The front half of a round floor robot is a moving shell that feels furniture. Coordinates in mm: x rearward and y right from the robot's centre, heights from the floor.
- It moves back 3. Behind it stands a cover of radius 167 about x = 3.5, from height 49 to 76, then a crown of radius 156 about the robot's centre, up to 78.5.
- A strip below carries it: joint at height 26, screws from below at (−169.2, ±20) and (−64, ±158). The strip, radius 176.5, must touch first.
- The strip's arched frame passes up into the shell 44° left of straight ahead, 51 wide at height 18 and 35 at its top, 40.
- Two coil springs, 5.1 inside, push forward at y ±20, height 30.5, from x −166.
- Sensor panes, bonded from inside: front 62 × 25 at height 55.5; right flank 46 × 19 at x −36, height 52.5.
- A scanner's level beam passes over it at 84.5.
- Worst hit: 4 kg at 0.3 m/s. Yearly need: 200,000.

A head-on hit carries ½ × 4 × 0.3² = 0.18 J, many times a day, on a visible surface. I choose PC-ABS for toughness, injection moulded, with a 3.2 mm wall.

The wall starts at radius 175.2, so the strip stands 1.3 mm proud and touches first. It leans in 3°, which also frees it from the mould, and ends at height 81.5, 3 mm below the middle of the scanner's beam. A top rim reaches in to radius 160.5 and covers most of the gap to the crown. Five small skids under the rim slide on the cover's ledge, so the whole rim doesn't rub.

Four blocks inside take the strip's screws. The two front ones also carry pegs of 5.2 mm, which grip the springs' end coils during assembly. The panes' openings face forward and sideways and need two slides; the tops of the blocks need lifters.

CAD program (CadQuery, mm):

```python
"""Bumper."""

from math import cos, radians, sin, tan
import cadquery as cq


def polar(radius, angle, centre=(0, 0)):
    return (centre[0] + radius * cos(radians(angle)), centre[1] + radius * sin(radians(angle)))


def both(*points):
    return [(x, side * y) for x, y in points for side in SIDES]


SIDES = LEFT, RIGHT = -1, 1
WALL = 2
SHELL = 2.6
THICK_WALL = 3.2
DRAFT = 1
FINE_DRAFT = 0.6
PILOT = 2.05
SKIRT = 19
LEDGE = 76
TOP = 78.5
BUMPER_END = -1
STRIP_TOP, BUMPER_TOP, BUMPER_R, BUMPER_LEAN, RIM_R = 26, 81.5, 175.2, 3, 160.5
NOTCH_ANGLE, NOTCH_TOP, NOTCH_WIDTHS, NOTCH_BAND = 224, 35.5, (42, 29), 4.5
FRONT_WINDOW, FRONT_FRAME, FLANK_WINDOW = (-31, 31, 43, 68), (-48, 48, 36, 74), (-59, -13, 43, 62)
STRIP_SCREWS = both((-169.2, 20), (-64, 158))
BUMPER_SPRING_H, BUMPER_SPRING_X = 30.5, -166
BUMPER_SPRING = (6, 0.45)
GRIP = 0.09


def rect(x0, x1, y0, y1, r):
    return (
        cq.Sketch()
        .push([((x0 + x1) / 2, (y0 + y1) / 2)])
        .rect(x1 - x0, y1 - y0)
        .reset()
        .vertices()
        .fillet(r)
    )


def spin(*points):
    """A profile (r, z) revolved about the upright axis."""
    return cq.Workplane("XZ").polyline(points).close().revolve(360, (0, 0, 0), (0, 1, 0))


def wall_layer(outer, inner):
    """What lies between two depths under the leaning round wall."""
    def r(h, depth):
        return BUMPER_R - depth - (h - STRIP_TOP) * tan(radians(BUMPER_LEAN))

    return spin(
        (r(STRIP_TOP, inner), STRIP_TOP),
        (r(STRIP_TOP, outer), STRIP_TOP),
        (r(TOP, outer), TOP),
        (r(TOP, inner), TOP),
    )


def notch(grow):
    """The strip's arch, grown outward by this much, seen along its radius."""
    (wide, narrow), top = NOTCH_WIDTHS, NOTCH_TOP + grow
    points = [
        (-wide / 2 - grow, SKIRT - 1),
        (wide / 2 + grow, SKIRT - 1),
        (narrow / 2 + 0.7 * grow, top),
        (-narrow / 2 - 0.7 * grow, top),
    ]
    return cq.Sketch().polygon([*points, points[0]]).vertices(">Y").fillet(3 + grow)


def bumper_room():
    r, top = BUMPER_R - THICK_WALL, BUMPER_TOP - SHELL
    return spin(
        (0, STRIP_TOP),
        (r, STRIP_TOP),
        (r - (top - STRIP_TOP) * tan(radians(BUMPER_LEAN)), top),
        (RIM_R - 5, top + 0.3),
        (0, top + 0.3),
    )


# shell
top_r = BUMPER_R - (BUMPER_TOP - STRIP_TOP) * tan(radians(BUMPER_LEAN))
bumper = spin((RIM_R, STRIP_TOP), (BUMPER_R, STRIP_TOP), (top_r, BUMPER_TOP), (RIM_R, BUMPER_TOP))
bumper = bumper.faces(">Z").edges(cq.selectors.RadiusNthSelector(-1)).fillet(2)
bumper = bumper.faces(">Z").edges(cq.selectors.RadiusNthSelector(0)).fillet(1)
bumper = bumper.cut(bumper_room())

ends = (
    cq.Workplane("XZ")
    .polyline([
        (BUMPER_END, STRIP_TOP),
        (200, STRIP_TOP),
        (200, BUMPER_TOP + 1),
        (BUMPER_END - 1.2, BUMPER_TOP + 1),
    ])
    .close()
    .extrude(200, both=True)
)
bumper = bumper.cut(ends)

# screw blocks
block_foot, block_top = STRIP_TOP - 1, BUMPER_SPRING_H + 3.7
block_layer = wall_layer(1, 20)
for x, y in STRIP_SCREWS:
    block = (
        cq.Workplane("YZ", origin=(x - 13, y, (block_foot + block_top) / 2))
        .rect(6.8, block_top - block_foot)
        .extrude(16.2, taper=DRAFT)
    )
    bumper = bumper.union(block.intersect(block_layer))

peg_r = (BUMPER_SPRING[0] - 2 * BUMPER_SPRING[1] + GRIP) / 2
for _, y in STRIP_SCREWS[:2]:
    # the spring's end coil grips here
    peg = cq.Workplane("YZ", origin=(BUMPER_SPRING_X, y, BUMPER_SPRING_H)).circle(peg_r).extrude(1)
    tip = (
        cq.Workplane("YZ", origin=(BUMPER_SPRING_X + 1, y, BUMPER_SPRING_H))
        .circle(peg_r)
        .extrude(2, taper=15)
    )
    bumper = bumper.union(peg.union(tip))

pilots = (
    cq.Workplane("XY", origin=(0, 0, STRIP_TOP))
    .pushPoints(STRIP_SCREWS)
    .circle(PILOT / 2)
    .extrude(BUMPER_SPRING_H + 2.3 - STRIP_TOP, taper=FINE_DRAFT)
)
bumper = bumper.cut(pilots)

# skids on the ledge
r0, r1 = RIM_R + 0.8, RIM_R + 2.4
skid_top, skid_foot = BUMPER_TOP - WALL, LEDGE + 0.3
inset = (skid_top - skid_foot) * tan(radians(DRAFT))
skid_ring = spin((r0 + inset, skid_foot), (r1 - inset, skid_foot), (r1, skid_top), (r0, skid_top))
skid_wedge = (
    cq.Workplane(cq.Plane(origin=(0, 0, skid_top), xDir=(1, 0, 0), normal=(0, 0, -1)))
    .polyline([polar(r0 - 2, -3), polar(r1 + 2, -3), polar(r1 + 2, 3), polar(r0 - 2, 3)])
    .close()
    .extrude(skid_top - skid_foot, taper=DRAFT)
)
for a in (122, 150, 180, 210, 238):
    bumper = bumper.union(skid_wedge.rotate((0, 0, 0), (0, 0, 1), a).intersect(skid_ring))

# openings
notch_plane = cq.Plane(
    origin=(*polar(160, NOTCH_ANGLE), 0),
    xDir=(*polar(1, NOTCH_ANGLE + 90), 0),
    normal=(*polar(1, NOTCH_ANGLE), 0),
)
bumper = bumper.cut(cq.Workplane(notch_plane).placeSketch(notch(NOTCH_BAND)).extrude(20))

frame = (
    cq.Workplane("YZ", origin=(-180, 0, 0))
    .placeSketch(rect(*FRONT_FRAME, 9))
    .extrude(30)
    .intersect(wall_layer(-2, 0.6))
)
bumper = bumper.cut(frame)

front_window = (
    cq.Workplane("ZY", origin=(-165, 0, 0))
    .placeSketch(rect(*FRONT_WINDOW[2:], *FRONT_WINDOW[:2], 6))
    .extrude(15, taper=-FINE_DRAFT)
)
flank_window = (
    cq.Workplane("ZX", origin=(0, 155, 0))
    .placeSketch(rect(*FLANK_WINDOW[2:], *FLANK_WINDOW[:2], 2))
    .extrude(25, taper=-FINE_DRAFT)
)
bumper = bumper.cut(front_window).cut(flank_window)

result = bumper
```
